- Stiffens one edge of an upright carriage plate that presses two drive wheels against a tree. A second rib stands at the other edge.
- The plate is 8 mm thick, 224 mm wide and 546 mm tall; 208 mm up, an opening leaves only 44 mm of its width.
- Datum: the plate's lower end. Wheel units are screwed on from about 14 to 54 mm and from 492 to 533 mm up.
- The clamp pushes at mid-height, the wheels push back beyond both ends: 222 N m in the middle and 182 N m at 208 mm up, half of it for this rib.
- A cable passes through 286 mm up and 86 mm out from the plate, in a rubber grommet that needs a 25 mm hole.
- Outdoors. The shop's deburring drum takes up to 250 mm. 10 a year.

Bent flat, the plate alone would see 182 N m on 44 x 8 mm beside its opening, which is about 390 MPa. A rib on edge is the light cure.

I use 3 mm 5052-H32 sheet, 105 mm deep in the middle. Even if it took its 111 N m without any help from the plate, it would see about 40 MPa at the cable hole, its weakest section between the wheel units.

The bending fades toward the ends, so the last 130 mm taper to 25 mm. The rib is 544 mm long and runs past both wheel units, because a rib that ended between them would leave the bare plate to bend there. It stops 1 mm short of the plate at each end.

It is laser cut. As it is too long to tumble, its edges are brushed to a 0.3 mm break before welding.

The model, in FreeCAD:

```python
"""Near rib, drawn lying flat: x runs out from the plate's face and y up the plate, whose lower end is at y = -44."""

import FreeCAD as App
import Part
from FreeCAD import Vector

THIN_PLATE = 3
EDGE_BREAK = 0.3
WEB_Z = -44
WEB_H = 546
RIB_D = 105
RIB_TIP = 25
RIB_TAPER = 130
GROMMET_AT, GROMMET_HOLE = (86, 242), 25


def holes(part, points, d, t):
    """Round holes through a sheet."""
    return part.cut([Part.makeCylinder(d / 2, t, Vector(x, y, 0)) for x, y in points])


def across_sheet(part, t):
    """The short edges at the corners of a sheet's outline."""
    return [e for e in part.Edges if abs(e.Length - t) < 0.001]


def break_edges(part, t):
    """Both sides of a sheet's outline; round holes stay sharp."""
    edges = [e for e in part.Edges if abs(e.Length - t) > 0.001 and len(e.Vertexes) > 1]
    return part.makeChamfer(EDGE_BREAK, edges)


def rib_outline():
    low, high = WEB_Z + 1, WEB_Z + WEB_H - 1
    points = [(0, low), (RIB_TIP, low), (RIB_D, low + RIB_TAPER), (RIB_D, high - RIB_TAPER), (RIB_TIP, high), (0, high)]
    return Part.Face(Part.makePolygon([Vector(x, y, 0) for x, y in points + points[:1]]))


brushed = True

rib = rib_outline().extrude(Vector(0, 0, THIN_PLATE))
rib = rib.makeFillet(10, [e for e in across_sheet(rib, THIN_PLATE) if e.CenterOfMass.x > 1])
rib = holes(rib, [GROMMET_AT], GROMMET_HOLE, THIN_PLATE)
if brushed:
    rib = break_edges(rib, THIN_PLATE)

result = rib
Part.show(result)
```
